Behind an RJ45 jack's front housing, one piece carries the wire terminals, two hinged covers and the panel latch. Sizes in mm from the jack's face, y back, z up.

- Board: 12.2 square, y 13.7 to 15.3; solder joints 0.7 high within x ±4.
- Eight terminals, 0.35 × 2.1, at x ±5.1, z ±1.5 and ±4.5; shoulders at y 16.5, tips at 23.9, tails 1.1 wide. Each pushes forward with 16 N. Cores up to 1.2 thick cross them at y 21.6.
- A cap slides on from behind, seats at y 18.2 and must fit one way only.
- Cover pins: diameter 2.2 at y 14.9, z ±8.2, free between x 6.0 and 7.35, laid in from the front; 40 N rearward each. Arms of the covers hold their inner ends at x 4.95 to 6.0, and run back from there beside the latch.
- Housing eyes: y 12.8 to 14.1, z ±2.45, from x ±7.27. Inside them the housing's side walls are open from y 11.2 back, over z ±5.3.
- Panel: front at y 8.45, hole's top edge at z 11.3; release under 20 N. Housing below z 8.7.
- V-0; 1,000,000 a year.

Terminals push this piece forward while the pins pull it back, and it also has a flexing latch. Polycarbonate V0 suits both. It is moulded in two plates with a stepped parting.

Two towers, 2.1 thick, hold the terminals in pockets with at least 0.7 of plastic on each face and between neighbours. Each pocket has a floor 1.2 thick for the shoulders. Slots 1.2 wide let the cores cross.

The pins lie in seats 2.4 wide, open to the front, in lugs braced by heels against the pull. Barbs reach x ±7.6 and catch the housing's eyes by about 0.33. A key rib as long as the towers stops a reversed cap 6.3 off its seat.

The latch arm is 1.15 thick on a post of 1.3. Its peak stands 1.3 above the hole's edge; bending it that far takes about 12 N at the catch, and more nearer the root. Its catch face is undercut by 0.15.

The model, in CadQuery:

```python
"""IDC block."""

from math import radians, tan
import cadquery as cq

DRAFT = 0.5
LEAN = tan(radians(DRAFT))
EDGE_R = 0.3
FIT = 0.1
PLAY = 0.2
FACE_W = 14.5
HOUSING_L = 13.7
PANEL_FRONT = 8.45
PAD_R = 0.6
EYE_Y, EYE_L, EYE_H = 12.8, 1.3, 4.9
RELIEF_H = 10.6  # height of the openings in the housing's side walls, which take the ears
WAYS = 8
BOARD_W = 12.2
BOARD_T = 1.6
BOARD_BACK = HOUSING_L + BOARD_T
IDC_T = 0.35
IDC_W = 2.1
IDC_X, IDC_PITCH, IDC_SEAT = 5.1, 3.0, 16.5
TAIL_W = 1.1
IDC_ZS = [(1.5 - i) * IDC_PITCH for i in range(WAYS // 2)]
IDCS = [(side * IDC_X, z) for side in (-1, 1) for z in IDC_ZS]
LATCH_W, LATCH_T, LATCH_Z, LATCH_ROOT_Z, LATCH_R, POST_T = 9.7, 1.15, 11.5, 10.6, 1.4, 1.3
LATCH_PEAK_Y, LATCH_PEAK_Z, LATCH_HOOK = 8.25, 12.6, 0.15  # the catch face is undercut, and holds on under load
LATCH_NOSE = [(7.2, 10.25), (5.7, 10.35), (5.7, 10.55), (6.85, 11.7)]  # the ramp runs on down to the tip, where a tilted panel meets it
PIVOT_Y, PIVOT_Z, PIN_D = 14.9, 8.2, 2.2
LUG_X, LUG_TOP, LUG_KNEE = 6.1, 10.2, 17.3
HEEL_X, HEEL_Y, HEEL_LOW, HEEL_TOP = 5.5, 19.4, 6.1, 7.6  # a heel braces each lug against the tower
BARB_X, BARB_Y, BARB_LAND = 7.6, EYE_Y + EYE_L - FIT, 0.3
BLOCK_W, BLOCK_H, BLOCK_BACK, HOLLOW_W = 14.4, 14.5, 18.2, 8.3
TOWER_T, TOWER_H, TOWER_END, TOWER_SLOT, TOWER_LOW, TOWER_FLARE = 2.1, 13.2, 24.5, 1.2, 19.4, 0.8
KEY_W = 2.0
CAP_T = 1.2
STAY_X = 4.95


def forward(y):
    """Workplane (x, z) at y that extrudes toward the front."""
    return cq.Workplane("XZ", origin=(0, y, 0))


def rearward(y):
    """Workplane (-x, z) at y that extrudes toward the cable."""
    return cq.Workplane(cq.Plane((0, y, 0), (-1, 0, 0), (0, 1, 0)))


def wire_slots(width, bottom, mouth, flare):
    """Outlines (y, z) of the four round-bottomed slots for a row of cores, which open toward mouth with a lead-in."""
    way, r = (1 if mouth > bottom else -1), width / 2
    wide = r + abs(mouth - bottom) * LEAN
    slots = cq.Workplane("YZ", origin=(-BLOCK_W, 0, 0))
    for z in IDC_ZS:
        slots = (
            slots.moveTo(bottom, z - r)
            .threePointArc((bottom - way * r, z), (bottom, z + r))
            .lineTo(mouth - way * flare, z + wide)
            .lineTo(mouth, z + wide + flare / 2)
            .lineTo(mouth, z - wide - flare / 2)
            .lineTo(mouth - way * flare, z - wide)
            .close()
        )
    return slots


def latch_top(y):
    """Height of the latch's arm, which falls from the barb to the root."""
    return LATCH_Z + (LATCH_ROOT_Z - LATCH_Z) * (y - PANEL_FRONT) / (BLOCK_BACK - PANEL_FRONT)


top, post, seat = BLOCK_H / 2, BLOCK_BACK - POST_T, (BOARD_W + FIT) / 2
rim = top - (BLOCK_BACK - HOUSING_L) * LEAN

knee = (post, latch_top(post) - LATCH_T)
latch = (
    cq.Workplane("YZ", origin=(-LATCH_W, 0, 0))
    .polyline([
        *LATCH_NOSE, (LATCH_PEAK_Y, LATCH_PEAK_Z), (PANEL_FRONT + LATCH_HOOK, LATCH_PEAK_Z), (PANEL_FRONT, LATCH_Z),
        (BLOCK_BACK, LATCH_ROOT_Z), (BLOCK_BACK, top - PLAY), (post - PAD_R, top - PLAY), (post, top + PAD_R), knee,
    ])
    .close()
    .extrude(2 * LATCH_W)
    .edges(cq.selectors.NearestToPointSelector((0, BLOCK_BACK, LATCH_ROOT_Z)))
    .fillet(LATCH_R)
    .edges(cq.selectors.NearestToPointSelector((0, *knee)))
    .fillet(EDGE_R)
    .intersect(forward(BLOCK_BACK).rect(LATCH_W, 3 * LATCH_PEAK_Z).extrude(BLOCK_BACK, taper=DRAFT))
)

# lugs that bear the covers' pull
lugs = (
    cq.Workplane("YZ", origin=(LUG_X, 0, 0))
    .polyline([(PIVOT_Y, top - PLAY), (HEEL_Y, top - PLAY), (HEEL_Y, HEEL_TOP), (LUG_KNEE, LUG_TOP), (PIVOT_Y, LUG_TOP)])
    .close()
    .extrude(BLOCK_W / 2 - LUG_X)
    .mirror("XY", union=True)
    .mirror("YZ", union=True)
)
heels = (
    rearward(BLOCK_BACK)
    .pushPoints([(HEEL_X, HEEL_LOW), (HEEL_X, -top)])
    .rect(BLOCK_W / 2 - HEEL_X, top - HEEL_LOW, centered=False)
    .extrude(HEEL_Y - BLOCK_BACK)
    .mirror("YZ", union=True)
)
# seats of the pins, which the housing's lips close
pin_seats = (
    cq.Workplane("YZ", origin=(STAY_X - FIT, 0, 0))
    .pushPoints([(HOUSING_L, PIVOT_Z), (HOUSING_L, -PIVOT_Z)])
    .slot2D(2 * (PIVOT_Y - HOUSING_L) + PIN_D + PLAY, PIN_D + PLAY)
    .extrude(FACE_W)
    .mirror("YZ", union=True)
)
block = (
    cq.Workplane("YZ", origin=(-BLOCK_W / 2, 0, 0))
    .polyline([(HOUSING_L, -rim), (BLOCK_BACK, -top), (BLOCK_BACK, top), (HOUSING_L, rim)])
    .close()
    .extrude(BLOCK_W)
    .union(lugs)
    .union(heels)
    .cut(pin_seats)
    .intersect(rearward(HOUSING_L).rect(BLOCK_W, 3 * LUG_TOP).extrude(BLOCK_BACK, taper=DRAFT))
)

# ears that centre it in the housing
ear_x = (BLOCK_W / 2 + seat) / 2
ears = (
    forward(HOUSING_L)
    .pushPoints([(-ear_x, 0), (ear_x, 0)])
    .rect(BLOCK_W / 2 - seat, RELIEF_H - 2 * FIT)
    .extrude(HOUSING_L - EYE_Y)
)
# barbs for the housing's eyes
barbs = (
    cq.Workplane("XY", origin=(0, 0, -(EYE_H - PLAY) / 2))
    .polyline([(seat, EYE_Y), (BLOCK_W / 2, EYE_Y), (BARB_X, BARB_Y - BARB_LAND), (BARB_X, BARB_Y), (seat, BARB_Y)])
    .close()
    .extrude(EYE_H - PLAY)
    .mirror("YZ", union=True)
)
towers = (
    rearward(BLOCK_BACK)
    .pushPoints([(-IDC_X, 0), (IDC_X, 0)])
    .rect(TOWER_T, TOWER_H)
    .extrude(TOWER_END - BLOCK_BACK, taper=DRAFT)
)
# a key as long as the towers: turned round, the cap doesn't go on
key = (
    rearward(BLOCK_BACK)
    .center(0, -top + CAP_T / 2)
    .rect(KEY_W, CAP_T)
    .extrude(TOWER_END - BLOCK_BACK, taper=DRAFT)
)
block = (
    block.union(ears)
    .union(barbs)
    .union(towers)
    .cut(wire_slots(TOWER_SLOT, TOWER_LOW, TOWER_END, TOWER_FLARE).extrude(2 * BLOCK_W))
    .union(key)
)

# the board's seat
board_seat = rearward(HOUSING_L).rect(2 * seat, 2 * seat).extrude(BOARD_BACK - HOUSING_L, taper=DRAFT)
# room for the contacts' solder joints
hollow = rearward(BOARD_BACK).rect(HOLLOW_W, BOARD_W - PLAY).extrude(post - BOARD_BACK, taper=DRAFT)
tails = (
    rearward(BOARD_BACK)
    .pushPoints(IDCS)
    .rect(IDC_T + FIT / 2, TAIL_W + FIT / 2)
    .extrude(IDC_SEAT - BOARD_BACK)
)
# each fork stands on the floor of its pocket, which widens toward the cable
pocket_l = TOWER_END - IDC_SEAT
spread = 2 * pocket_l * LEAN
pockets = (
    forward(TOWER_END)
    .pushPoints(IDCS)
    .rect(IDC_T + FIT / 2 + spread, IDC_W + FIT / 2 + spread)
    .extrude(pocket_l, taper=DRAFT)
)
block = block.cut(board_seat).cut(hollow).cut(tails).cut(pockets).union(latch)

result = block
```
